This part covers an accelerator card, ducts its blower air and is the grip for lifting it. Datum in mm: x from the board's bracket edge, y from the finger tips, z from the board's back.

- Board: y 12.75 to 111.15, far end x 266.7, front face z 1.57.
- Seats on a deck at z 7.2; M2 screws reach 4 mm past it at (23,19.5), (150,19.5), (255,19.5), (23,104.5), (150,104.5), (243,104.5).
- Bracket face x -1.04: M2.5 threads at (y,z) 17.8,11.2; 17.8,30; 91.5,30.
- Far end: M3 threads at y 21, 50, 79, z 5.5.
- Fins end at x 136, top z 32.2, under 3 mm foam to be squeezed by a third.
- Impeller Ø81.4, axis (212.3,66.2), blades up to z 29.8; 1 mm running gap; 9 l/s.
- Power socket 18.85 wide, 10.6 tall, centred y 101.3; latch above it.
- Next card's rear parts: z 37.97.
- 30,000 a year.

Threads at both ends, six bosses and a shaped roof in one piece suit die-cast A380 at 30,000 a year. Walls are 2 mm with 1.5° draft.

The roof has two levels. Over the fins it is at z 36.2, so its underside at 34.2 squeezes the foam to 2 mm. Over the blower it drops to 32.9, which leaves 5.1 mm to the next card for intake air and 1.1 mm above the impeller. The inlet is 75 mm, with a bevelled edge.

Only the bosses seat, on the deck; the rim stops 0.3 mm above the board. M2 threads are 5.5 mm deep for 4 mm of screw. Cheeks 4.5 mm thick take the bracket's screws, and pads thicken the end wall behind the M3 threads.

The power socket comes within 0.4 mm of the card's edge. No wall fits there, so its cut-out opens through the side as well as the end, with a notch above for the latch.

The model, in CadQuery:

```python
"""Shroud."""

import cadquery as cq

LENGTH, HEIGHT, BOARD_T, EDGE_Y = 266.7, 111.15, 1.57, 12.75
KEY_X = 57.15
GPU = (88, 62)
POWER_Y, POWER_W, POWER_H, POWER_DEPTH = 101.3, 18.85, 10.6, 14.6  # 12V-2x6
WALL, DRAFT, RIM_Z, TOP_Z, LOW_Z = 2, 1.5, BOARD_T + 0.3, 36.2, 32.9
STEP_X, STEP_ANGLE = 138, 15
FACETS = {15: [(268.8, 10), (266.7, 37), (266.7, 93.5), (269.3, 114)], 34: [(238, 10), (261.5, 49.5), (261.5, 84.5), (230.5, 114)]}  # z: outline of the nose
FAN, INLET_D, INLET_BEVEL = (212.3, 66.2), 75, (2.7, 0.9)
END_HOLES_Y, END_HOLE_Z, END_PAD = (21, 50, 79), 5.5, (5, 6)
LATCH_W, LATCH_Z = 6.4, 15.4
BOSS_D, CHEEK_T, TAP_DEPTH = 4.4, 4.5, 5.5
NEAR, FAR = 19.5, 104.5
SHROUD_SCREWS = [(23, NEAR), (150, NEAR), (255, NEAR), (23, FAR), (150, FAR), (243, FAR)]
FACE_Y, FACE_Z = (17.8, 91.5), (11.2, 30)  # the heads lie inside the case's two openings of 89.9 x 12.06, to PCI Express CEM
FACE_SCREWS = [(FACE_Y[0], FACE_Z[0]), (FACE_Y[0], FACE_Z[1]), (FACE_Y[1], FACE_Z[1])]
CHEEKS = [(FACE_Y[0] - 7, 20, FACE_Z[0] - 3), (FACE_Y[1], 6, FACE_Z[1] - 3)]  # y, width, lower end
DECK_Z = 7.2
BRACKET_X = KEY_X - 59.05 + 0.86


def lugs(screws, width, z):
    """Bosses round screws, each run out to the nearer long side of the card."""
    centres = [(x, y + (6 if y > GPU[1] else -6)) for x, y in screws]
    return cq.Workplane("XY", origin=(0, 0, z)).pushPoints(centres).slot2D(12 + width, width, 90)


def post(x, y, z, length, width):
    """A drafted post with rounded corners that widens upwards."""
    outline = cq.Sketch().rect(length, width).vertices().fillet(1)
    return cq.Workplane("XY", origin=(x, y, z)).placeSketch(outline).extrude(TOP_Z, taper=-DRAFT)


def beyond(plane, offset):
    """A large block on the positive side of a plane."""
    return cq.Workplane(plane).workplane(offset=offset).rect(4 * LENGTH, 4 * LENGTH).extrude(2 * LENGTH)


def shroud_form(inset):
    """The shroud's drafted block with its step and faceted nose, inset from the outside."""
    block = (
        cq.Workplane("XY", origin=(-10, EDGE_Y + inset, BOARD_T))
        .rect(LENGTH + 10 - inset, HEIGHT - EDGE_Y - 2 * inset, centered=False)
        .extrude(TOP_Z - inset - BOARD_T, taper=DRAFT)
        .intersect(beyond("XY", RIM_Z))
    )
    step = (
        cq.Workplane("XZ", origin=(STEP_X - 0.4 * inset, EDGE_Y, -inset))
        .transformed(rotate=(0, -STEP_ANGLE, 0))
        .polyline([(-1, TOP_Z + 1), (TOP_Z - LOW_Z, LOW_Z), (LENGTH, LOW_Z), (LENGTH, TOP_Z + 1)])
        .close()
        .extrude(LENGTH, both=True)
    )
    sections = []
    for z, nose in FACETS.items():
        outline = [*nose, (LENGTH + 10, nose[-1][1]), (LENGTH + 10, nose[0][1])]
        sections.append(cq.Wire.makePolygon([cq.Vector(x - inset, y, z - inset / 2) for x, y in outline], close=True))
    return block.cut(step).cut(cq.Workplane(obj=cq.Solid.makeLoft(sections, True)))


def shroud_outside():
    r, (wide, deep) = INLET_D / 2, INLET_BEVEL
    inlet = (
        cq.Workplane("XZ", origin=(*FAN, LOW_Z))
        .polyline([(0, 0), (0, -WALL), (r - 0.1, -WALL), (r, -deep), (r + wide, 0)])
        .close()
        .revolve(360, (0, 0, 0), (0, 1, 0))
    )
    return (
        shroud_form(0)
        .edges()
        .filter(lambda e: e.Center().z > RIM_Z + 1)
        .fillet(0.6)
        .intersect(beyond("YZ", BRACKET_X))
        .cut(inlet)
    )


def shroud_room():
    """The hollow of the shroud and its cut-out for the power socket."""
    room = (
        shroud_form(WALL)
        .edges()
        .filter(lambda e: e.Center().z > LOW_Z - WALL - 0.1 or e.Center().z > RIM_Z + 1 and abs(e.Center().y - GPU[1]) > 44)
        .fillet(1)
        .intersect(beyond("YZ", BRACKET_X))
    )
    room = room.cut(lugs(SHROUD_SCREWS, BOSS_D, DECK_Z).extrude(TOP_Z, taper=-1))  # screw bosses
    for y, wide, z in CHEEKS:  # cheeks that take the bracket's screws
        room = room.cut(post(BRACKET_X, y, z, 2 * CHEEK_T, wide))
    # end wall above the bracket; pads behind the end holes
    room = room.cut(post(BRACKET_X, HEIGHT, RIM_Z, 2 * WALL, 20))
    for y in END_HOLES_Y:
        room = room.cut(post(LENGTH, y, RIM_Z, 2 * END_PAD[0], END_PAD[1]))
    socket = (
        cq.Workplane("XY", origin=(LENGTH - POWER_DEPTH - 1, POWER_Y - POWER_W / 2 - 0.8, RIM_Z))
        .rect(POWER_DEPTH + 3, POWER_W + 3, centered=False)
        .extrude(POWER_H + 0.2, taper=2)
    )
    latch = (  # room for the plug's latch
        cq.Workplane("XY", origin=(LENGTH - 2, POWER_Y, BOARD_T + POWER_H))
        .rect(6, LATCH_W)
        .extrude(LATCH_Z - BOARD_T - POWER_H, taper=5)
    )
    return room.union(socket).union(latch)


screws = cq.Workplane("XY", origin=(0, 0, DECK_Z)).pushPoints(SHROUD_SCREWS)
shroud = (
    shroud_outside()
    .cut(shroud_room())
    # M2
    .cut(screws.circle(1).extrude(TAP_DEPTH))
    .cut(screws.circle(0.8).extrude(TAP_DEPTH + 1.5))
    # M2.5
    .cut(cq.Workplane("YZ", origin=(BRACKET_X, 0, 0)).pushPoints(FACE_SCREWS).circle(1.25).extrude(CHEEK_T + 2))
    # M3, for a chassis support
    .cut(
        cq.Workplane("YZ", origin=(LENGTH, 0, 0))
        .pushPoints([(y, END_HOLE_Z) for y in END_HOLES_Y])
        .circle(1.5)
        .extrude(-END_PAD[0] - 1)
    )
)

result = shroud
```
